Job: carry the magnetic flux across one end of a two-limb transformer core, from limb to limb. Peak flux is 5.0 mWb at 50 Hz.

Origin: mid-length of the part, at its underside. Both limbs are 36 mm wide and 100 mm high, centred at x = ±54. They are built in 1 mm layers of three sheets. Counting from the bottom, the second, fourth and every further even layer of the limbs fills the 36 mm corner squares; the odd layers leave them free for you.

Two M6 studs in 8 mm insulating tubes pass up through the corner squares' centres and clamp the stack. At the end x = −72 a 0.3 mm earthing strip, 15 mm wide, must enter 12 mm deep at z = 0 and again at z = 24. The whole core is later dipped in varnish. Make 3,000 a year.

Flux runs straight along this part, so I use grain-oriented steel with the grain along its length. The sheets are 0.3 mm, to hold down eddy currents. Strips 36 mm wide match the limbs; three sheets to a 1 mm layer give 90% iron, or 32.4 cm², which runs at 5.0 / 3.24 = 1.54 T.

Strips of 144 mm and 72 mm alternate every three sheets. The long ones take the corners that the limbs leave free, so every joint is bridged by the layer next to it. Both lengths are cropped from the same slit coil with straight ends, which leaves no scrap between strips.

The corner holes are 8.5 mm, 0.25 mm clear round each tube. They narrow the path to 27.5 mm there, and the flux crowds locally; a tighter hole could catch the tube where sheets lie out of line. For the earthing strip, one sheet at z = 0 and one at z = 24 are cropped 12.1 mm short at the left end.

CAD program (CadQuery, mm):

```python
"""Core yoke."""

import cadquery as cq

LIMB = 36
CORE_H = 100
WINDOW_W = 72
SHEET_T = 0.3
LAYER_T = 1
CORE_HOLE = 8.5
CORE_W = WINDOW_W + 2 * LIMB
STRIP_L = 12
STRIP_H = 24
PLAY = 0.2
ON_FLOOR = (True, True, False)


def core_stack(length, first):
    """Strips along x: short ones span the window, and from the height first on, every other layer runs through both corners."""
    corners = (
        cq.Workplane("XY")
        .rarray(length + LIMB, 1, 2, 1)
        .rect(LIMB, LIMB)
        .rarray(length + LIMB, 1, 2, 1)
        .circle(CORE_HOLE / 2)
        .extrude(LAYER_T)
        .val()
    )
    layers = (
        cq.Workplane("XY")
        .pushPoints([(0, 0, z) for z in range(first, CORE_H, 2 * LAYER_T)])
        .eachpoint(lambda loc: corners.moved(loc))
    )
    return cq.Workplane("XY").box(length, LIMB, CORE_H, centered=ON_FLOOR).union(layers)


# two sheets are cropped short for the earth strip
strip = (
    cq.Workplane("XY")
    .pushPoints([(-CORE_W / 2, 0, 0), (-CORE_W / 2, 0, STRIP_H)])
    .box(2 * STRIP_L + PLAY, LIMB, SHEET_T, centered=ON_FLOOR)
)
yoke = core_stack(WINDOW_W, 0).cut(strip)

result = yoke
```
